- This is the upper, fixed jaw of long-nose locking pliers. It grips sheet, rod and nuts up to 12 mm, and backs up a wire cutter.
- Datum: the tip; x runs back along the bite line, y away from it into this jaw.
- Frame: two cheeks 6.7 mm apart behind a front edge at x = 58.6, square to the bite line. A 2.5 mm cross pin passes at (60.8, 5.0). The inside of the frame's back runs from (60, 15.4) to (70, 13.2).
- Moving jaw: its hub, 5.3 mm in radius, turns about (72.6, 4.3). Its blade meets this jaw on y = 0, from x = 53.8 to 60.5.
- Loads away from the bite: 1,350 N at x = 3, or 4,800 N at x = 42.
- The end may be 4 mm high and 6 mm wide.
- 50,000 a year.

Hard teeth on a slim, highly stressed nose call for a forging in 42CrMo4, hardened and nickel plated. The teeth run straight across, so one broach cuts them all.

The body tapers in thickness from 6.66 mm at the tang to about 3.3 mm at the tip. At x = 15 it is about 4.2 × 7.1 mm, and 1,350 N on a 12 mm arm gives 460 MPa, even without the wider gripping band beside the teeth.

Thirty teeth of 0.9 mm pitch recede 1.15 mm from the bite line over 27 mm, so the tips touch first on thin sheet. Behind them a small hollow and a toothed pocket take round work. The anvil is a flat 2 mm wide, bevelled on both sides.

The tang fills the cheeks with 0.02 mm a side for braze. A shoulder above it comes up against the frame's front edge and takes part of the bending in compression. A round hollow clears the moving hub by about 0.4 mm.

The part in CadQuery (millimetres):

```python
"""Fixed jaw."""

import cadquery as cq
import math

NOSE = cq.Vector(0.3, 19.6)
BITE_ANGLE = 13.3
JAW_PLAY = 0.1
BRAZE_GAP = 0.02
FORGE_DRAFT = 6
JAW_HALF, NOSE_HALF, BAND_HALF, BAND_NOSE_HALF, REACH = 3.25, 1.6, 5, 2.3, 51  # thicknesses
TANG_HALF = JAW_HALF + JAW_PLAY - BRAZE_GAP
FIXED_JAW = [(0.2, -0.8), (0.2, 3.3, 1.3), (28, 12.1, 150), (56, 18.2, 3), (58.6, 17.7), (58.6, 14.9), (74.3, 11.4, 1.3), (66.9, 7.9, 5.6),
             (66.9, 0.4, 1.5), (62.5, 0.4, 1.5), (60.5, -1.2, 1.5), (52, -1.2), (46, 2), (34, 0.4)]
BAND = [(0, -1.2), (0, 2.7), (25.6, 4.9, 2), (30, 7.4, 5), (34.7, 5.8, 3), (42, 8.9, 14), (51.3, 8.2, 5), (51.3, 1.2, 1), (45, 2.2, 8), (34, 0, 8)]
NOSE_TEETH, NOSE_PITCH, NOSE_TOOTH, NOSE_GAP = 30, 0.9, 0.25, 1.15
SMALL_POCKET = [(30.5, 2.4), (33.8, 1.3)]
TOOTH_TIPS, TOOTH = [(35.5, 1.4), (37.2, 1.8), (38.9, 2.4), (40.7, 3.1), (42.5, 3.5), (44.3, 3.7), (46.1, 3.7), (47.9, 3.3), (49.7, 2.6)], 0.8
THROAT, CUTTER_START, CUTTER_END, BITE_END = [(52.6, 2.3), (53.8, 0)], 51.4, 60.5, 64  # blade and anvil meet on the bite line
ANVIL = (4.7, 1)
JAW_PIN, JAW_PIN_D = cq.Vector(58.3, 38.4), 2.5


def on_jaw(point):
    turn = cq.Location((0, 0, 0), (0, 0, 1), -BITE_ANGLE)
    return (turn * cq.Location(point - NOSE)).toTuple()[0]


def rounded(corners):
    """An outline through corners, rounded where they have a radius; the first one is sharp."""
    points = [cq.Vector(c[0], c[1]) for c in corners]
    outline = cq.Workplane("XY").moveTo(points[0].x, points[0].y)
    for k in range(1, len(corners)):
        corner = points[k]
        if len(corners[k]) > 2:
            back, on = (points[k - 1] - corner).normalized(), (points[(k + 1) % len(points)] - corner).normalized()
            run = corners[k][2] / math.tan(back.getAngle(on) / 2)
            start, end = corner + back * run, corner + on * run
            outline = outline.lineTo(start.x, start.y).tangentArcPoint((end.x, end.y), relative=False)
        else:
            outline = outline.lineTo(corner.x, corner.y)
    return outline.close()


def prism(corners, half, draft=0):
    """An outline carried to both sides of the middle plane."""
    return rounded(corners).extrude(half, taper=draft).mirror("XY", union=True)


def tapered(plan):
    """A block whose half thickness follows plan, (x, half)."""
    points = [(x, -half) for x, half in plan] + plan[::-1]
    return cq.Workplane("XZ").polyline(points).close().extrude(80, both=True)


def forged(corners, plan, edge):
    """A drafted slab with rounded edges, whose flanks follow plan."""
    return (
        prism(corners, max(half for _, half in plan) + 0.1, FORGE_DRAFT)
        .intersect(tapered(plan))
        .faces().filter(lambda f: abs(f.normalAt().z) > 0.9)
        # the creases where the flanks change slope stay sharp
        .edges().filter(lambda e: all(abs(e.Center().x - x) > 1e-3 for x, _ in plan))
        .fillet(edge)
    )


def bite():
    """What the broach takes from the jaw: nose serrations, two pockets and the throat."""
    nose = [(k * NOSE_PITCH / 2, NOSE_GAP * k / 2 / NOSE_TEETH + NOSE_TOOTH * (k % 2)) for k in range(2 * NOSE_TEETH + 1)]
    tips = SMALL_POCKET[-1:] + TOOTH_TIPS
    teeth = [p for a, b in zip(tips, tips[1:]) for p in (a, ((a[0] + b[0]) / 2, (a[1] + b[1]) / 2 + TOOTH))] + tips[-1:]
    return (
        cq.Workplane("XY")
        .polyline([(BITE_END, 0), (BITE_END, -3), (-1, -3), (-1, 0), *nose])
        .threePointArc(*SMALL_POCKET)
        .polyline(teeth[1:], includeCurrent=True)
        .threePointArc(*THROAT)
        .close()
        .extrude(2 * BAND_HALF, both=True)
    )


def bevels(width, land):
    """The two hollows that leave an anvil behind the throat."""
    slope = (JAW_HALF - land) / width
    return (
        cq.Workplane("YZ").workplane(offset=CUTTER_START)
        .polyline([(0, land), (width + 1, JAW_HALF + slope), (-2, JAW_HALF + slope), (-2, land)])
        .close()
        .extrude(CUTTER_END - CUTTER_START)
        .mirror("XY", union=True)
    )


def jaw_forging(half):
    """The nose tapers from flat flanks, which fit between the cheeks."""
    body = [(-1, NOSE_HALF), (REACH * (half - NOSE_HALF) / (JAW_HALF - NOSE_HALF) - 1, half), (90, half)]
    band = [(-1, BAND_NOSE_HALF), (REACH + 1, BAND_HALF)]
    return forged(FIXED_JAW, body, 0.8).union(forged(BAND, band, 0.4))


pin_x, pin_y, _ = on_jaw(JAW_PIN)
pin_hole = cq.Workplane("XY").moveTo(pin_x, pin_y).circle(JAW_PIN_D / 2).extrude(2 * BAND_HALF, both=True)

result = jaw_forging(TANG_HALF).cut(bite()).cut(bevels(*ANVIL)).cut(pin_hole)
```
